380 microphones on a circuit board each listen through a hole of their own in a plastic window. This part keeps the sound of one hole from leaking to the next.
- Board and window face each other 2 mm apart.
- Ports in the board are 0.5 mm wide, holes in the window 2 mm. Both lie at 4.2 mm pitch in 16 columns and 24 rows, without the four corners.
- From the array's middle, the window reaches 34 mm to each side and 51 mm to the front, with front corners of R8. The board ends 52.5 mm to the rear.
- The board hangs on five screws and should not be pressed with more than 20 N.
- The part must stay in place while the board is fitted from below.
- One for each station, 200 stations a year.

The seal must follow two faces that are never quite parallel, yet push only gently. I take soft self-adhesive foam, 3 mm thick, and squeeze it by a third to the 2 mm gap. At about 3 kPa on some 5,100 mm² of foam it presses with 15 N, inside the board's limit.

The holes are 2.4 mm wide, 0.2 mm clear of the window's holes all round, so a slight shift does not cover them. That leaves 1.8 mm of foam between neighbours.

The sheet measures 67.8 × 101.4 mm, with corners of R8. The missing corner microphones make room for that rounding. A steel-rule die cuts the outline and all 380 holes in one stroke, which keeps their pitch the same from piece to piece. The adhesive holds the gasket to the window while the board comes up.

The model, in CadQuery:

```python
"""Array gasket."""

import cadquery as cq

WINDOW_R = 8
MIC_PITCH = 4.2
MIC_COLUMNS = 16
MIC_ROWS = 24
GASKET_HOLE = 2.4
ARRAY_GASKET_T = 3
MIC_CELLS = [(i, j) for j in range(MIC_ROWS) for i in range(MIC_COLUMNS) if 0 < i < MIC_COLUMNS - 1 or 0 < j < MIC_ROWS - 1]
MICS = [((i - (MIC_COLUMNS - 1) / 2) * MIC_PITCH, (j - (MIC_ROWS - 1) / 2) * MIC_PITCH) for i, j in MIC_CELLS]  # 380

gasket = (
    cq.Workplane("XY")
    .rect(MIC_COLUMNS * MIC_PITCH + 0.6, MIC_ROWS * MIC_PITCH + 0.6)
    .extrude(ARRAY_GASKET_T)
    .edges("|Z")
    .fillet(WINDOW_R)
    .faces(">Z")
    .workplane(origin=(0, 0, ARRAY_GASKET_T))
    .pushPoints(MICS)
    .hole(GASKET_HOLE)
)

result = gasket
```
